A ground terminal stands on its mounting rail through this conductor. Take x from the rail's left edge and y from its top.

- Rail: 35 ± 0.3 mm wide, 1 mm flanges, 27 mm across the channel, panel at y −7.5. Touch both flanges with metal.
- Above, a copper bar lies at y 10.4 to 11.3. Its opening, 4 × 2 mm at x 17.4, takes this part, and the joint must be permanent.
- A housing peg, 3.1 mm across, sits at x 17.4, y 2.2, and locates the part sideways.
- A leaf spring, 0.7 × 3.2 mm with a 1 mm hole near its root, must be held firmly. It starts at x 22.4, y 3.8, slopes down 10° to the right, and presses the right flange down with 25 to 30 N.
- The housing's own catch holds the left flange from below.
- Pulling a wire puts about 45 N on the right flange.
- 300 A for 1 s; thickness room 2.7 mm; 2,000,000 a year.

All the interfaces lie in one plane, so a flat blank does the work: brass C260, 1.9 mm thick, tinned. The alloy is ductile enough to be staked and stronger than copper. The neck has 5 × 1.9 = 9.5 mm².

The left arm lies on the flange and ends in a latch with a plain face and a long lead-in. It needs no barb, as the catch holds that side down. Its tip stops 1 mm above the panel.

The right arm ends in a hook whose jaw rises at 30°. The flat of this ramp reaches 0.9 mm under the flange and 0.4 mm past it, so a rail 0.3 mm wider or narrower still rests on the ramp.

The tab is spread to 5.6 mm over the 4 mm opening. A lug is squeezed on to the leaf's root, with a 1 mm pip in its hole. Past a fulcrum the arm is hollowed by 0.3 mm, so the leaf can bend there. A 3 mm notch, open below, grips the peg.

The part in OpenSCAD (millimetres):

```openscad
// Earthing foot. As staked: the tab is spread over the bar, and the lug is squeezed flat until it grips the rail spring.
//
// X = 0 lies 12 mm to the right of the rail's left edge, Y = 0 at the rail's top, and Z = 0 on the foot's back face.
// FOOT_Z and LEAF_Z are measured from the back of the terminal.

$fn = 96;
eps = 0.01;

RAIL_W = 35;
FLANGE_T = 1;
RAIL_LEFT = -12;
RAIL_RIGHT = RAIL_LEFT + RAIL_W;
PITCH = 5;
PLAY = 0.1;  // beside the strip's own thickness
ROOM = 0.25;  // beside cut or bent edges
PEG_X = 5.4;
PEG_Y = 2.2;
PEG_D = 3;
BAR_T = 0.91;
BAR_Y = 10.4;
BAR_TOP = BAR_Y + BAR_T;
FOOT_T = 1.9;
FOOT_Z = 2.3;
// the latch's lead-in draws the rail up the hook's ramp, and its face holds it there
LATCH_X = -14.9;
TIP_Y = -6.5;
LEAD_Y = -2.1;
NECK_W = 5;
HEAD_W = 3;
HEAD_H = 0.9;
EAR_W = 5.6;
EAR_H = 0.6;
TAB_W = 4;
// the ramp reaches so far under the flange, and so far past it
RAMP_ANGLE = 30;
RAMP_L = 1.1;
HOOK_ROOM = 0.5;
SLOT = [10.4, 3.8];
SLOT_ANGLE = -10;
SLOT_W = 1.55;
SLOT_L = 13.7;
LUG_FROM = 0.8;
LUG_COIN = 0.3;
// along the slot: the rail spring bends over the fulcrum, into a hollow of the arm
FULCRUM = 3;
HOLLOW = [5, 0.3];
LEAF_T = 0.7;
LEAF_W = 3.2;
LEAF_Z = PITCH - ROOM - LEAF_W / 2;
// along the slot: the lug's metal is driven into a hole in the spring's root
PIP_AT = 1.8;
PIP_D = 1;

// Corners are [x, y, radius].
STAKED_TAB = [
    [HEAD_W / 2, BAR_TOP + HEAD_H, 0.3],
    [HEAD_W / 2 + 0.2, BAR_TOP + 0.2, 0],
    [HEAD_W / 2 + 0.6, BAR_TOP + EAR_H, 0.3],
    [EAR_W / 2, BAR_TOP + EAR_H, 0.4],
    [EAR_W / 2, BAR_TOP, 0],
    [TAB_W / 2, BAR_TOP, 0],
    [TAB_W / 2, BAR_Y, 0]
];
STAKED_LUG = [
    [1, -LEAF_T, 0.3],
    [4.6, -LEAF_T, 1.4],
    [5.4, -4.9, 1.3],
    [2.8, -5.1, 2],
    [1.4, -4.1, 0.5]
];

function reversed(list) = [for (i = [len(list) - 1 : -1 : 0]) list[i]];

// The corners on the other side of the Y axis, in the order that carries the outline on.
function mirrored(corners) = [for (c = reversed(corners)) [-c.x, c.y, c.z]];

// A right half and its mirror image, about x = middle.
function both_sides(corners, middle) =
    [for (c = concat(mirrored(corners), corners)) c + [middle, 0, 0]];

// Corners given along and across the slot.
function along_slot(corners) = [
    for (c = corners) [
        SLOT.x + c.x * cos(SLOT_ANGLE) - c.y * sin(SLOT_ANGLE),
        SLOT.y + c.x * sin(SLOT_ANGLE) + c.y * cos(SLOT_ANGLE),
        c.z
    ]
];

// Clockwise from the tab: right arm, hook, slot, lug, notch, latch and left arm.
function foot_outline(tab, lug) =
    let (
        ramp = tan(RAMP_ANGLE),
        jaw = [
            [20.7, -3, 0.3],
            [RAIL_RIGHT - RAMP_L, -FLANGE_T - RAMP_L * ramp, 1.5],
            [RAIL_RIGHT + HOOK_ROOM, -FLANGE_T + HOOK_ROOM * ramp, 0.2]
        ],
        latch = [
            [RAIL_LEFT - 0.3, 0, 0.2],
            [RAIL_LEFT, -FLANGE_T / 2, 0.2],
            [RAIL_LEFT, LEAD_Y, 4],
            [LATCH_X + 0.9, TIP_Y, 0.4],
            [LATCH_X, TIP_Y, 0.4]
        ],
        slot = along_slot(concat([
            [SLOT_L, 0, 0.3],
            [HOLLOW.x, HOLLOW.y, 0],
            [FULCRUM, 0, 0],
            [0, 0, 0.2],
            [0, -SLOT_W, 0.2]
        ], lug)),
        notch = reversed(both_sides([
            [PEG_D / 2 - 0.15, PEG_Y - 0.5, 0],
            [PEG_D / 2 + 0.5, 0, 0.7]
        ], PEG_X))
    )
    concat(
        both_sides(concat(tab, [[NECK_W / 2, BAR_Y, 0]]), PEG_X),
        [
            [PEG_X + NECK_W / 2, 8.6, 0.6],
            [27.7, 3.2, 2],
            [25.9, -4.5, 1.5],
            [21, -3.6, 0.4]
        ],
        jaw, slot, notch, latch,
        [
            [LATCH_X, 3.2, 2.8],
            [-2.3, 3.9, 1],
            [PEG_X - NECK_W / 2, 9, 0.6]
        ]
    );

function unit(v) = v / norm(v);

// The points of one corner: an arc, or the corner itself if it has no radius.
function rounded(before, corner, after) =
    let (point = [corner.x, corner.y], radius = corner.z)
    radius == 0 ? [point] :
    let (
        back = unit([before.x, before.y] - point),
        ahead = unit([after.x, after.y] - point),
        half = acos(back * ahead) / 2,
        inward = unit(back + ahead),
        centre = point + inward * radius / sin(half),
        middle = atan2(-inward.y, -inward.x),
        sweep = sign(cross(ahead, back)) * (180 - 2 * half),
        steps = max(2, ceil($fn * abs(sweep) / 360))
    )
    [
        for (i = [0 : steps])
            let (angle = middle + sweep * (i / steps - 0.5))
            centre + radius * [cos(angle), sin(angle)]
    ];

// A closed outline through the corners, each rounded by its radius, if it has one.
module outline(corners) {
    n = len(corners);
    polygon([
        for (i = [0 : n - 1])
            each rounded(corners[(i + n - 1) % n], corners[i], corners[(i + 1) % n])
    ]);
}

module foot_plate(tab, lug) {
    linear_extrude(FOOT_T)
        difference() {
            outline(foot_outline(tab, lug));
            translate([PEG_X, PEG_Y]) circle(d = PEG_D);
        }
}

module in_slot() {
    translate([SLOT.x, SLOT.y, 0]) rotate(SLOT_ANGLE) children();
}

module coin() {
    in_slot()
        translate([LUG_FROM, -LEAF_T - SLOT_L / 2, 0])
            cube([SLOT_L / 2, SLOT_L / 2 + eps, LUG_COIN + eps]);
}

module pip() {
    in_slot()
        translate([PIP_AT, eps, LEAF_Z - FOOT_Z])
            rotate([90, 0, 0])
                cylinder(d = PIP_D, h = LEAF_T + PLAY + eps);
}

union() {
    difference() {
        foot_plate(STAKED_TAB, STAKED_LUG);
        translate([0, 0, -eps]) coin();
        translate([0, 0, FOOT_T - LUG_COIN]) coin();
    }
    pip();
}
```
